Swinging catch that locks the door of a drive tray; push to lock, push to free.
- Datum: pivot axis and the face that the catch rests on; x right, y back, heights up from the face.
- Pivot: fixed 2.7 pin, its head's underside at 8.4.
- A fixed ledge, 0.2 below the face, carries the arm from y -14.5 to -12.7.
- Locked, a 2.4 round peg at (0, -18.5) holds the door's cam, which pulls it forward with up to 20 N. The cam's underside is at 2.8, and a door rib covers it at 4.8.
- The cam swings the catch 23 degrees each way. One fixed post, 2.4 diameter, at (-6.5, -7.0) and 2.0 high, must stop it both ways.
- A centring spring sits round the pivot from 2.2 to 8.1, 5.0 inside. Its 0.8 wire legs leave to the left, 23 degrees forward in the catch's own frame, 5.8 apart, at heights 2.65 and 7.6. They press outward, and the catch must hold them about 5 from the axis.
- 140,000 a year, indoors.

The peg slides on a plastic cam at every use, so I choose acetal, which runs dry. Everything stands up from one 2 mm plate, so a mould with a single pull makes it.

The arm runs straight from pivot to peg, so the cam's pull puts it in tension and doesn't turn it. It is 4 wide and narrows to 2.8 at the peg. The peg ends at 4.5, 0.3 under the door's rib. The cam bears 1.65 above the plate on average: 20 x 1.65 / 1.36 = 24 MPa, against about 60 for acetal. The pull also acts 2.65 above the middle of the arm's thickness, and so bends the arm: 20 x 2.65 / 1.87 = 28 MPa at its narrow end, or 32 with the tension. That is the highest stress, and about half of what acetal bears. The ledge under the arm limits its droop.

A tail at 85 degrees to the arm meets the fixed post from its other side, so one post stops both ways. The hub is 8.2 tall, 0.2 short of the pin's head, with a 2.9 bore; outside it tapers from 4.7 to 4.5 within the coil. Two 2 mm posts, one low and one high, hold the spring's legs from outside.

The model, in FreeCAD:

```python
"""Catch."""

import math

import FreeCAD as App
import Part
from FreeCAD import Vector

CATCH_Z = 5.2
CATCH_ARM = 18.5
CATCH_T = 2
CATCH_W = 4
CATCH_HUB = 8.2
CATCH_PEG = 2.4
CATCH_SWING, CATCH_MIDDLE, CAM_Z, POST_D = 23, 12, (8, 10), 2.4
CATCH_PIN_D = 2.7
CATCH_STOP = -CATCH_W / 2 - POST_D / 2, -9  # where the arm meets its post
LEGS_ANGLE = 35
CATCH_POSTS = (5, 5, 2)
CATCH_SPRING = dict(wire=0.8, radius=2.9, pitch=0.9, wound=5 * 360 + 180 + CATCH_MIDDLE)
CATCH_SPRING_Z = 7.85


def turned(point, degrees):
    """A point, given from a pivot, after it has swung anticlockwise."""
    x, y = point
    c, s = math.cos(math.radians(degrees)), math.sin(math.radians(degrees))
    return x * c - y * s, x * s + y * c


def spring_posts(sizes, angle, base):
    """A low post for the catch spring's first leg, and a high one for its last."""
    first, last, d = sizes
    across = CATCH_SPRING["radius"] + (CATCH_SPRING["wire"] + d) / 2
    low = CATCH_SPRING_Z + 1 - base
    return [(turned((-first, -across), angle), d / 2, low), (turned((-last, across), angle), d / 2, low + rise(**CATCH_SPRING))]


def rise(pitch, wound, **_):
    return pitch * wound / 360


posts = spring_posts(CATCH_POSTS, LEGS_ANGLE - CATCH_MIDDLE, CATCH_Z + CATCH_T)
tip = CATCH_PEG / 2 + 0.2

sides = Part.makePolygon([
    Vector(tip, -CATCH_ARM, 0),
    Vector(CATCH_W / 2, -10, 0),
    Vector(CATCH_W / 2, 0, 0),
    Vector(-CATCH_W / 2, 0, 0),
    Vector(-CATCH_W / 2, -10, 0),
    Vector(-tip, -CATCH_ARM, 0),
])
end = Part.Arc(Vector(-tip, -CATCH_ARM, 0), Vector(0, -CATCH_ARM - tip, 0), Vector(tip, -CATCH_ARM, 0))
arm = Part.Face(Part.Wire(sides.Edges + [end.toShape()])).extrude(Vector(0, 0, CATCH_T))

# the tail meets the arm's post from the other side
tail_angle = -2 * CATCH_SWING - 2 * math.degrees(math.atan2(-CATCH_STOP[0], -CATCH_STOP[1]))
tail = Part.makeBox(CATCH_W, 10, CATCH_T, Vector(-CATCH_W / 2, -10, 0))
tail = tail.rotated(Vector(0, 0, 0), Vector(0, 0, 1), tail_angle)

parts = [arm, tail]
for (x, y), radius, _ in posts:
    width = 2 * radius + 0.8
    # from the post back to the pivot
    lug = Part.makeBox(math.hypot(x, y), width, CATCH_T, Vector(0, -width / 2, 0))
    lug = lug.fuse(Part.makeCylinder(width / 2, CATCH_T))
    lug = lug.rotated(Vector(0, 0, 0), Vector(0, 0, 1), math.degrees(math.atan2(-y, -x)))
    parts.append(lug.translated(Vector(x, y, 0)))

hub = Part.makeCone(2.35, 2.25, CATCH_HUB)
parts.append(hub)

for place, radius, height in posts + [((0, -CATCH_ARM), CATCH_PEG / 2, CAM_Z[1] - 0.3 - CATCH_Z - CATCH_T)]:
    parts.append(Part.makeCylinder(radius, height, Vector(*place, CATCH_T)))

catch = Part.makeCylinder(3.5, CATCH_T).multiFuse(parts)

bore = Part.makeCylinder((CATCH_PIN_D + 0.2) / 2, CATCH_HUB + 2, Vector(0, 0, -1))
result = catch.cut(bore).removeSplitter()
Part.show(result)
```
